Design the piece that presses three glass disks and two spacers onto a hard drive's hub, so that friction alone holds them. Measured from the top disk's upper face, the hub's top lies 0.2 mm lower and has six M1.6 threads on a 15 mm circle, 60° apart. A boss of 8.96 mm in its middle rises to 1.6 mm. The screw heads are 2.9 mm across and 0.6 high. The disks' bore is 20 mm; heads come in to radius 13.8, and a cover lies 1.8 mm up. In a 300 g sideways shock, disks and spacers push with 65 N. The spindle turns at 10,500 rpm and must allow balancing. Yearly need: 2,000,000.

At a friction of 0.15, counted on one face only, holding 65 N takes 430 N, or 72 N a screw. That is easy for M1.6, provided the force reaches the disk and not the hub.

So the underside is relieved by 0.2 mm out to 20.8 mm diameter. Only the rim, from radius 10.4 to 12, bears on the disk. With the hub's top 0.2 lower, 0.4 mm stays open under the middle, and the screws really squeeze the stack.

The clamp is turned from stainless 303 bar, with rim and 9.0 mm bore cut in one chucking so that they run true to each other. The bore has 0.04 mm of play on the boss.

It is 1.6 mm thick, and six sinks 0.6 deep bring the screw heads flush with its top. That leaves 0.8 mm of steel under each head. Six more holes between the screws are there for balancing. The edge steps down to 0.6 mm at the rim.

The part in FreeCAD (millimetres):

```python
"""Disk clamp."""

import FreeCAD as App
import Part
from FreeCAD import Vector
import math

CLAMP_D, CLAMP_BORE, CLAMP_T, CLAMP_SINK, CLAMP_SINK_D = 24, 9, 1.6, 0.6, 3.4
CLAMP_STEPS = [(CLAMP_D / 2, 0.6), (11.4, 1.1), (10.8, CLAMP_T)]  # radius and height of each ring
CLAMP_RELIEF_D, CLAMP_RELIEF = 20.8, 0.2  # only the rim bears on the disk
CLAMP_GROOVE_R, CLAMP_GROOVE_W, CLAMP_GROOVE = 9.9, 1, 0.3
CLAMP_CIRCLE_R = 7.5
CLAMP_SCREWS = 6
CLEAR = {1.6: 1.8, 2: 2.2}  # clearance holes

r, height = CLAMP_STEPS[0]
clamp = Part.makeCylinder(r, height)
for r, height in CLAMP_STEPS[1:]:
    clamp = clamp.fuse(Part.makeCylinder(r, height))
clamp = clamp.removeSplitter()

clamp = clamp.cut(Part.makeCylinder(CLAMP_RELIEF_D / 2, CLAMP_RELIEF))

groove_base = Vector(0, 0, CLAMP_T - CLAMP_GROOVE)
groove = Part.makeCylinder(CLAMP_GROOVE_R + CLAMP_GROOVE_W / 2, CLAMP_GROOVE, groove_base).cut(
    Part.makeCylinder(CLAMP_GROOVE_R - CLAMP_GROOVE_W / 2, CLAMP_GROOVE, groove_base)
)
clamp = clamp.cut(groove)
clamp = clamp.cut(Part.makeCylinder(CLAMP_BORE / 2, CLAMP_T))

for i in range(2 * CLAMP_SCREWS):  # screw, balance, screw...
    angle = math.pi * i / CLAMP_SCREWS
    x, y = CLAMP_CIRCLE_R * math.cos(angle), CLAMP_CIRCLE_R * math.sin(angle)
    clamp = clamp.cut(Part.makeCylinder(CLEAR[1.6] / 2, CLAMP_T, Vector(x, y, 0)))
    if i % 2 == 0:
        clamp = clamp.cut(
            Part.makeCylinder(CLAMP_SINK_D / 2, CLAMP_SINK, Vector(x, y, CLAMP_T - CLAMP_SINK))
        )

result = clamp.removeSplitter()
Part.show(result)
```
